- Job: takes the drive from a worm and swings a window operator's arm, 25 worm turns to one.
- Datum: pivot axis at the middle of the tooth width, z up.
- Worm: one start, left hand, module 1.25, pitch diameter 12.5 mm, outside 14.6 mm. Its axis passes 24.66 mm from the pivot, tilted 35° to the gear's plane.
- Pivot pin: 7.92 mm as ground, then zinc plated.
- Housing: flat lands at z = −3.84 and 6.54 take axial thrust; 0.08 mm of end play is wanted.
- Arm: unhardened 3 mm steel strip from z = 2.5 to 5.5, with a 16 mm eye countersunk 0.7 mm on top. It must never turn or lift on the gear.
- Load: 24 N m at the arm, which is 1,340 N at the teeth.
- Greased, in damp air; 7,000 openings; 50,000 pieces a year.

One turn of a single-start worm must move one tooth, so there are 25. The worm's lead angle is 5.7°; taken from the 35° tilt it leaves a right-hand helix of 29.3°. The teeth are 5 mm wide, with an estimated 620 MPa at their roots under 1,340 N. Case-hardened 16MnCr5 bears about 860 and resists wear.

The blank is cold forged with a hub on both sides, 10.3 mm long in all, so the bore and its ends keep the arm from tilting. The lower hub is 16 mm across, well inside the tooth roots, and the hob runs through.

Above the teeth a knurled spigot presses into the arm's eye. Its end is left soft and staked into the countersink. A shallow dish round the spigot lets the arm lie flat. Bore and hub ends are ground after hardening, because they set the play, and the gear is zinc plated against damp.

The part in CadQuery (millimetres):

```python
"""Gear. 
Its hard, knurled spigot is pressed through the arm's eye, and its soft end is staked into the countersink."""

from math import acos, asin, atan, cos, degrees, pi, radians, sin, tan
import cadquery as cq

MODULE, TEETH, SHIFT, PRESSURE, BACKLASH, GEAR_T = 1.25, 25, 0.4, 20, 0.05, 5  # gear and worm each give the backlash; the width is for the closing torque
TILT = 35  # of the worm against the arm's plane
WORM_PITCH_D = 12.5
LEAD_ANGLE = degrees(asin(MODULE / WORM_PITCH_D))  # flat enough to hold the sash against wind
HELIX = TILT - LEAD_ANGLE
PITCH_R = MODULE * TEETH / 2 / cos(radians(HELIX))
TIP_R = PITCH_R + (1 + SHIFT) * MODULE
RELIEF_R = 0.5
LEAD_IN = 0.4
PIVOT_BORE = 8
ARM_T = 3
EYE_BORE = 16
EYE_SINK = 0.7
KNURL_GRIP = 0.06
GEAR_FOOT_D, GEAR_FOOT_L, GEAR_NECK_D, GEAR_NECK_L, TOOTH_CHAMFER, DISH = 16, 1.3, 13, 1, 0.3, 0.6  # the hub stands out below the teeth and above the arm
ARM_TOP = GEAR_T / 2 + ARM_T
SPIGOT_R = (EYE_BORE + KNURL_GRIP) / 2  # the knurl's crests stand 0.4 over the eye's bore, but it is drawn plain
GEAR_FOOT, GEAR_TOP = -GEAR_T / 2 - GEAR_FOOT_L, ARM_TOP + GEAR_NECK_L


def polar(r, angle):
    return r * cos(radians(angle)), r * sin(radians(angle))


def revolved(profile):
    """A round body from its (radius, z) corners; a third number rounds that corner."""
    corners = [corner[:2] for corner in profile]
    half = cq.Sketch().polygon(corners + corners[:1])
    for r, z, *radius in profile:
        if radius:
            half = half.vertices(cq.selectors.NearestToPointSelector((r, z, 0))).fillet(radius[0]).reset()
    return cq.Workplane("XZ").placeSketch(half).revolve(360, (0, 0, 0), (0, 1, 0))


def toothed(module, teeth, shift, helix=0, backlash=0, addendum=1, dedendum=1.25):
    """The outline of a wheel with involute teeth, one of them on +x."""
    pitch_r, step = module * teeth / 2 / cos(radians(helix)), 360 / teeth
    tip, root = pitch_r + (shift + addendum) * module, pitch_r + (shift - dedendum) * module
    alpha = atan(tan(radians(PRESSURE)) / cos(radians(helix)))
    at_pitch = (pi / 2 + 2 * shift * tan(radians(PRESSURE))) / teeth - backlash / 2 / pitch_r

    def half_tooth(r):
        here = acos(min(pitch_r * cos(alpha) / r, 1))
        return degrees(at_pitch + tan(alpha) - alpha - tan(here) + here)

    radii = [root + (tip - root) * i / 4 for i in range(5)]
    wheel = cq.Workplane("XY").moveTo(*polar(root, -half_tooth(root)))
    for i in range(teeth):
        rise, fall = [[polar(r, i * step + side * half_tooth(r)) for r in radii] for side in (-1, 1)]
        wheel = (
            wheel.spline(rise[1:], includeCurrent=True)
            .threePointArc(polar(tip, i * step), fall[-1])
            .spline(fall[-2::-1], includeCurrent=True)
            .threePointArc(polar(root, (i + 0.5) * step), polar(root, (i + 1) * step - half_tooth(root)))
        )
    return wheel.close()


def gear_blank(spigot):
    """Wheel and hub, with the given corners at the spigot's end; a dish round the spigot lets the arm lie flat."""
    face, edge, low, high = GEAR_T / 2, TOOTH_CHAMFER, GEAR_FOOT, GEAR_TOP
    return revolved([(0, low), (GEAR_FOOT_D / 2, low, edge), (GEAR_FOOT_D / 2, -face, RELIEF_R), (TIP_R - edge, -face), (TIP_R, edge - face),
                     (TIP_R, face - edge), (TIP_R - edge, face), (SPIGOT_R + 2, face), (SPIGOT_R + 1, face - DISH), (SPIGOT_R, face - DISH, RELIEF_R),
                     *spigot, (GEAR_NECK_D / 2, high, edge), (0, high)])


blank = gear_blank([(SPIGOT_R, ARM_TOP - EYE_SINK), (SPIGOT_R + EYE_SINK, ARM_TOP), (GEAR_NECK_D / 2, ARM_TOP)])

reach = GEAR_TOP + 1
twist = degrees(2 * reach * tan(radians(HELIX)) / PITCH_R)
wheel = (
    toothed(MODULE, TEETH, SHIFT, HELIX, BACKLASH, addendum=1.1)
    .twistExtrude(2 * reach, twist)
    .rotate((0, 0, 0), (0, 0, 1), -twist / 2)
    .translate((0, 0, -reach))
)
gear = (
    blank.intersect(wheel)
    .faces(">Z")
    .workplane(origin=(0, 0, 0))
    .cskHole(PIVOT_BORE, PIVOT_BORE + 2 * LEAD_IN, 90)
)

result = gear
```
